- Job: the bottom shell of a pump's stage stack. It leads water from a riser into the first impeller and keeps outlet water, which surrounds the riser, away from it.
- Datum: top of the riser, on the axis.
- Riser: 72 mm outside; seat bore 62, 8 deep, its mouth widened to 66.
- Next shell: rests on a rounded corner, R5, of 138 mm diameter whose top is at 12.5; its skirt, 138.3 inside, hangs over it.
- Impeller eye: 54 mm outside, its end level with the datum. A ring pack, 4 high with a 94 mm flange, needs a flat deck round it.
- Two lugs, 20 wide, are welded underneath, level with the riser's top.
- Load: up to 4.7 bar across it; 1.4 kN down from the stack.
- Water to 70 °C.
- 5,000 a year.

Pressure is what sets the thickness here. Between the riser's edge and the rim the sheet spans 33 mm. As a simple strip it would see 0.75 × 4.7 bar × 33² / t²: 384 MPa at 1 mm, which is past 304's yield, but 61 at 2.5 mm. I take 2.5, and the dished form stiffens it further.

It is drawn from one 304 blank and pierced. The collar is 61.7 mm outside, so it drops into the 62 seat with 0.15 a side, and reaches 6.5 down, clear of the seat's bottom.

The deck rests on the riser and carries the ring pack at 2.5 mm, where the ring surrounds the impeller's eye. From 49 mm radius the sheet climbs 10 mm to a flat rim that starts at about 61. The R5 corner at its outer edge takes the next shell, and a skirt turns down to the datum and stiffens the edge.

CAD program (FreeCAD, mm):

```python
"""Inlet piece. Z = 0 is the top of its rim, 12.5 mm above the datum at the riser's top."""

import math

import FreeCAD as App
import Part
from FreeCAD import Vector

RISER_SEAT = 62
INLET_T, DISH, DISH_R, DISH_RIM = 2.5, 10, 49, 61  # the inlet piece is dished, to bear the whole pump's head
CHAMBER_D = 138
CHAMBER_R = 5
SKIRT = 9
SHEET_GAP = 0.15
COLLAR_R = RISER_SEAT / 2 - SHEET_GAP - INLET_T
INLET = [(COLLAR_R, -DISH - SKIRT), (COLLAR_R, -DISH, CHAMBER_R), (DISH_R, -DISH, CHAMBER_R), (DISH_RIM, 0, 7),
         (CHAMBER_D / 2, 0, CHAMBER_R), (CHAMBER_D / 2, -DISH - INLET_T)]

# The underside of the sheet, from the chamber wall back to the collar
SHIFT = INLET_T * math.tan(math.atan2(DISH, DISH_RIM - DISH_R) / 2)
UNDERSIDE = [(CHAMBER_D / 2 - INLET_T, -DISH - INLET_T),
             (CHAMBER_D / 2 - INLET_T, -INLET_T, CHAMBER_R - INLET_T),
             (DISH_RIM + SHIFT, -INLET_T, 7 - INLET_T),
             (DISH_R + SHIFT, -DISH - INLET_T, CHAMBER_R + INLET_T),
             (COLLAR_R + INLET_T, -DISH - INLET_T, CHAMBER_R - INLET_T),
             (COLLAR_R + INLET_T, -DISH - SKIRT)]


def rounded_line(points):
    """Draw a line through these corners, each inner one rounded to its radius."""
    corners = [Vector(p[0], 0, p[1]) for p in points]
    edges = []
    last = corners[0]
    for i in range(1, len(points) - 1):
        radius = points[i][2]
        back = (corners[i - 1] - corners[i]).normalize()
        ahead = (corners[i + 1] - corners[i]).normalize()
        half = back.getAngle(ahead) / 2
        length = radius / math.tan(half)
        start = corners[i] + back * length
        end = corners[i] + ahead * length
        middle = corners[i] + (back + ahead).normalize() * (radius / math.sin(half) - radius)
        edges.append(Part.LineSegment(last, start).toShape())
        edges.append(Part.Arc(start, middle, end).toShape())
        last = end
    edges.append(Part.LineSegment(last, corners[-1]).toShape())
    return edges


def straight(a, b):
    """Draw a line from one corner to another."""
    return Part.LineSegment(Vector(a[0], 0, a[1]), Vector(b[0], 0, b[1])).toShape()


section = rounded_line(INLET)
section.append(straight(INLET[-1], UNDERSIDE[0]))
section += rounded_line(UNDERSIDE)
section.append(straight(UNDERSIDE[-1], INLET[0]))

result = Part.Face(Part.Wire(section)).revolve(Vector(0, 0, 0), Vector(0, 0, 1), 360)
Part.show(result)
```
